This housing holds a walker's electronics behind the user's back. From the middle of its open front: x sideways, y rearward, z up, in mm. A 266 × 284 plate with a 1.1 kg battery closes the front. Four M6 posts end at y 104.5, x ±40, z 4 and 74. Belt loops of 30 tube enter both sides at y 48, z 76 and −122, reach in to x ±98, and pull 100 N a side. A board's rear lies at y 88.5, its screws at x 0 and ±72, z −10 and 78. Two 40 fans sit at x ±103, z 14. Bars 20 × 70 enter the back at x ±65, z −65; from them 10 thick arms drop at y 15 to 25, slanting outward so that they cross the floor at x ±68 to ±117, and all shift 30 inward or 40 outward. A 16 stop button, a rocker switch and two 12 sockets need places. A 6 cable passes the back at x 0, z −28, and a 4 cable the side at x 133, y 40, z −20, each in a cord grip for a 10 hole. 50 yearly.

So many bosses and openings in one shell would make a costly mould for 50 a year. Sintered PA12 gives them all in one piece.

Walls are 3.5 mm and the depth is 100 mm. Top and bottom slope toward the back, and the switch sits in the upper slope. A pad thickens the back to 8 mm where the posts bolt on.

Each loop end slides 35 mm into a 30.4 mm socket and is held by one screw from behind, so the socket and not the screw takes the bending.

The back slots run from x 20 to 120. The bars sweep from 25 to 115, which leaves 5 mm at each end. The arms reach past the side wall at their widest, so their slots run through floor and side.

The front plate screws into 8 mm bosses with 2.3 mm pilots for tapping screws. Slots behind the fans pass the air, and the stop button has its 16.2 mm hole on top.

CAD program (build123d, mm):

```python
"""Box shell."""

from build123d import *

SIDES = (1, -1)
X, Y, Z = Vector(1, 0, 0), Vector(0, 1, 0), Vector(0, 0, 1)
UP = (Align.CENTER, Align.CENTER, Align.MIN)
CUT = Mode.SUBTRACT
CLEAR = {3: 3.4, 4: 4.5, 5: 5.5, 6: 6.6, 8: 9, 10: 11}
TAPPING_PILOT, TAPPING_CLEAR, BOSS_D = 2.3, 3.2, 8
WIDTH_Z = 1214
TONGUE_Z = -93
TONGUE_H = 70
BOX_AT = Vector(0, -648, 1186)
BOX_W = 266
BOX_H = 284
BOX_D = 100
BOX_WALL = 3.5
LUG_DEPTH = 9.5
BOX_SLOPES = ((36, 44), (67, 31))  # at top and bottom: where the slope starts, and its fall
RIM_SCREWS = [(x, z) for x in (-127, 127) for z in (-102, -35, 31, 97)] + [(x, z) for x in (-90, 0, 90) for z in (-136, 136)]
LUG_SCREWS = [(s * x, z) for s in SIDES for x in (87, 114) for z in (72, -123)]
POSTS = [(x, z) for x in (-40, 40) for z in (4, 74)]
POST_PAD_W, POST_PAD_Z, POST_PAD_T = 160, (-14, 92), 4.5
LOOP_D = 30
LOOP_Y = 48
LOOP_Z = -23
LOOP_SPAN = 198
LOOP_END, LOOP_SCREW_X = 98, 112
FAN_HOLES = 32
FANS = [(-103, 14), (103, 14)]
MAIN_BOARD_Z = 34
MAIN_BOARD_RISE = 8
MAIN_HOLES = [(x, y) for x in (-72, 0, 72) for y in (-44, 44)]
STOP_AT, CHARGE_AT, PENDANT_AT = (80, 20), (83, -68), (-25, 48)
SWITCH_X, LEAD_AT, LEAD_IN_Z, LEAD_HOLE = -70, (40, -20), -28, 10
HIP_Y = -781
LEVER_T = 10
ARM_BEND_R = 30
ARM_BEND_X = 118


def place(origin, z_way=Z, x_way=None):
    return Plane(origin=origin, z_dir=z_way, x_dir=x_way).location


def outline(*corners):
    """A sketch through corners (x, y) or (x, y, radius)."""
    with BuildSketch() as sketch:
        Polygon(*[c[:2] for c in corners], align=None)
        for x, y, r in (c for c in corners if len(c) == 3):
            fillet(sketch.vertices().sort_by_distance((x, y, 0))[0], r)
    return sketch.sketch


def rounded(w, h, r, at=(0, 0)):
    with BuildSketch() as sketch, Locations(at):
        RectangleRounded(w, h, r)
    return sketch.sketch


def pad(sketch, start, end, plane=Plane.XY, mode=Mode.ADD):
    extrude(plane.offset(start) * sketch, amount=end - start, dir=plane.z_dir, mode=mode)


def brick(xs, ys, zs, mode=Mode.ADD):
    with Locations(Vector(*[(a + b) / 2 for a, b in (xs, ys, zs)])):
        Box(*[abs(b - a) for a, b in (xs, ys, zs)], mode=mode)


def stud(spots, way, d, length, mode=Mode.ADD):
    with Locations(*[place(p, way) for p in spots]):
        Cylinder(d / 2, length, align=UP, mode=mode)


def drill(spots, way, d, depth):
    stud(spots, way, d, depth, CUT)


def box_side(inset):
    (top_y, top_fall), (low_y, low_fall) = BOX_SLOPES
    h, d, slant = BOX_H / 2 - inset, BOX_D - inset, inset * 0.4
    return outline((-inset, -h), (low_y - slant, -h), (d, low_fall - BOX_H / 2 + slant), (d, BOX_H / 2 - top_fall - slant), (top_y - slant, h), (-inset, h))


def switch_seat():
    start, fall = BOX_SLOPES[0]
    return place((SWITCH_X, (start + BOX_D) / 2, (BOX_H - fall) / 2), (0, fall, BOX_D - start), X)


def loop_ends():
    return [(s, LOOP_Z + k * LOOP_SPAN / 2) for s in SIDES for k in SIDES]


def fan_screws():
    return [(x + k * FAN_HOLES / 2, z + k * FAN_HOLES / 2) for x, z in FANS for k in SIDES]


inner, back = BOX_W / 2 - BOX_WALL, BOX_D - BOX_WALL
tongue_z, arm_y = WIDTH_Z + TONGUE_Z - BOX_AT.Z, HIP_Y + ARM_BEND_X + ARM_BEND_R - BOX_AT.Y
with BuildPart() as shell:
    pad(box_side(0), -BOX_W / 2, BOX_W / 2, Plane.YZ)
    pad(rounded(BOX_W, BOX_H, 5), 0, -BOX_D, Plane.XZ, Mode.INTERSECT)
    pad(box_side(BOX_WALL), -inner, inner, Plane.YZ, CUT)
    stud([(x, 0, z) for x, z in RIM_SCREWS], Y, BOSS_D, LUG_DEPTH)
    for x, z in LUG_SCREWS:
        if abs(x) < 100:
            brick((x - BOSS_D / 2 * (1 if x > 0 else -1), inner * (1 if x > 0 else -1)), (0, LUG_DEPTH), (z - BOSS_D / 2, z + BOSS_D / 2))
    drill([(x, 0, z) for x, z in RIM_SCREWS + LUG_SCREWS], Y, TAPPING_PILOT, LUG_DEPTH)
    stud([(x, back, MAIN_BOARD_Z + z) for x, z in MAIN_HOLES], -Y, BOSS_D - 1, MAIN_BOARD_RISE)
    drill([(x, back - MAIN_BOARD_RISE, MAIN_BOARD_Z + z) for x, z in MAIN_HOLES], Y, TAPPING_PILOT, MAIN_BOARD_RISE + 1.5)
    for s, z in loop_ends():  # sockets of the loops, each with a screw from behind
        stud([(s * inner, LOOP_Y, z)], X * -s, LOOP_D + 7, inner - LOOP_END + 3)
        stud([(s * LOOP_SCREW_X, LOOP_Y, z)], Y, 10, LOOP_D / 2 + 5)
        drill([(s * BOX_W / 2, LOOP_Y, z)], X * -s, LOOP_D + 0.4, BOX_W / 2 - LOOP_END)
        drill([(s * LOOP_SCREW_X, LOOP_Y, z)], Y, 4.5, LOOP_D)
        drill([(s * LOOP_SCREW_X, LOOP_Y + LOOP_D / 2 + 5, z)], Y, 10, BOX_D)
    for s in SIDES:  # slots in which the hip arms and their tongues slide
        brick((s * 34, s * BOX_W), (LUG_DEPTH + 0.5, arm_y + LEVER_T + 1.5), (-BOX_H, -80), CUT)
        brick((s * 20, s * 120), (back - 2, BOX_D), (tongue_z - TONGUE_H / 2 - 2, tongue_z + TONGUE_H / 2 + 2), CUT)
    for x, z in FANS:
        for k in (-2, -1, 0, 1, 2):
            brick((x + 6 * k - 2, x + 6 * k + 2), (back, BOX_D), (z - 17 + 3 * abs(k), z + 17 - 3 * abs(k)), CUT)
    drill([(x, BOX_D, z) for x, z in fan_screws()], -Y, TAPPING_CLEAR, BOX_WALL)
    brick((-POST_PAD_W / 2, POST_PAD_W / 2), (BOX_D, BOX_D + POST_PAD_T), POST_PAD_Z)
    drill([(x, back, z) for x, z in POSTS], Y, CLEAR[6], BOX_WALL + POST_PAD_T)
    drill([(0, BOX_D, LEAD_IN_Z)], -Y, LEAD_HOLE, BOX_WALL)
    drill([(*STOP_AT, BOX_H / 2)], -Z, 16.2, BOX_WALL)
    drill([(*PENDANT_AT, -BOX_H / 2)], Z, 12.3, BOX_WALL)
    drill([(-BOX_W / 2, *CHARGE_AT)], X, 12.3, BOX_WALL)
    drill([(BOX_W / 2, *LEAD_AT)], -X, LEAD_HOLE, BOX_WALL)
    with Locations(switch_seat()):
        Box(19.2, 12.9, 4 * BOX_WALL, mode=CUT)

result = shell.part
```
